The forearm links a toy monkey's upright arm to its hand, which hangs on a string above the middle of the body.

Datum: the lower of the arm's two screws, on the arm's inner face.
- Arm: two M2 screws in line, at 0 and 5 mm up.
- Hand: two M2 screws side by side, 5 mm apart. Their middle is about 31 mm up, 35 mm inward and 2.5 mm to one side of the arm's screws (seen from the front: forward on the right arm, back on the left), on a seat that leans 59° from the arm toward the middle.
- The string pulls up with 3.8 N at worst, 43 mm inward of the arm's face. No lasting bend is allowed, since the two hands pass within a few millimetres.
- The same piece must fit left and right.
- Holes at 5 mm pitch along it, for pupils' own builds.
- Indoor use. 100,000 a year.

Strength at the elbow settles this piece. The strip is 10 mm wide, and two 2.2 mm holes leave 5.6 mm. At 0.76 mm thick, 3.8 × 43 / (5.6 × 0.76² / 6) = 303 MPa. S355 stays elastic; a soft deep-drawing steel would take a set.

The blank is 55 mm long with eleven pairs of holes at 5 mm pitch, placed evenly about the centre line. The arm's screws use one row and the hand's screws the last pair. Turned half a turn about the upright, the same piece serves the other arm.

The 59° is formed in three strokes of 25, 20 and 14°, each with a 1.2 mm inside radius. The middle one runs through the third pair of holes. The press carrier holds the long straight part meanwhile.

It is stamped, then zinc plated for the classroom.

CAD program (FreeCAD, mm):

```python
"""Forearm. X runs up the arm and Z inward from its inner face; the datum, the arm's lower screw, is at (2.5, 2.5, 0)."""

import math
import FreeCAD as App
import Part
from FreeCAD import Vector

SIDES = (-1, 1)
pitch = 5
hole_d = 2.2  # runs on a 2 mm rod, and clears an M2 screw
corner_r = 1
strip_w, strip_l = 10, 55
strip_t = 0.76
forearm_bends = [(10, 25, 1.2), (12.5, 20, 1.2), (15, 14, 1.2)]  # the elbow's curve, in three steps, the middle one through the third pair of holes


def k_factor(radius, t):
    return 0.38 if radius <= t else 0.43 if radius <= 3 * t else 0.5


def allowance(angle, radius, t):
    return math.radians(abs(angle)) * (radius + k_factor(radius, t) * t)


def move(x, z=0, turn=0):
    return App.Placement(Vector(x, 0, z), App.Rotation(Vector(0, 1, 0), turn))


def along(bends, t, x):
    """The place on a bent piece's underside that lies x along its blank."""
    place, done = App.Placement(), 0
    for middle, angle, radius in bends:
        arc = allowance(angle, radius, t)
        start = middle - arc / 2
        if x > start:
            pivot = t + radius if angle > 0 else -radius
            place = place * move(start - done, pivot, -angle * min((x - start) / arc, 1)) * move(0, -pivot)
            done = min(x, start + arc)
    return place * move(x - done)


def blank(length, t, holes):
    """The flat blank from its length, its thickness and its holes (x, y, d)."""
    flat = Part.makeBox(length, strip_w, t, Vector(0, -strip_w / 2, 0))
    flat = flat.makeFillet(corner_r, [e for e in flat.Edges if e.BoundBox.ZLength > t / 2])
    return flat.cut([Part.makeCylinder(d / 2, t + 2, Vector(x, y, -1)) for x, y, d in holes])


def fold(flat, length, bends, t):
    """Sketched bends: the blank is cut into its flat stretches, and the end of each is revolved into the next."""
    solids, start = [], 0
    for middle, angle, radius in [*bends, (length, 0, 0)]:
        arc = allowance(angle, radius, t)
        end = middle - arc / 2
        leg = flat.common(Part.makeBox(end - start, 4 * strip_w, t + 2, Vector(start, -2 * strip_w, -1)))
        place = (along(bends, t, start) * move(-start)).toMatrix()
        solids += [solid.transformed(place) for solid in leg.Solids]
        if angle:
            pivot = Vector(end, 0, t + radius if angle > 0 else -radius)
            for face in leg.Faces:
                if face.BoundBox.XMin > end - 0.001:
                    bend = face.revolve(pivot, Vector(0, -math.copysign(1, angle), 0), abs(angle))
                    solids.append(bend.transformed(place))
        start = end + arc
    return solids


def pair(x, d=hole_d):
    return [(x, side * pitch / 2, d) for side in SIDES]


strip_holes = [hole for k in range(strip_l // pitch) for hole in pair(pitch * (k + 0.5))]

solids = fold(blank(strip_l, strip_t, strip_holes), strip_l, forearm_bends, strip_t)
forearm = solids[0].multiFuse(solids[1:]).removeSplitter()

result = forearm
Part.show(result)
```
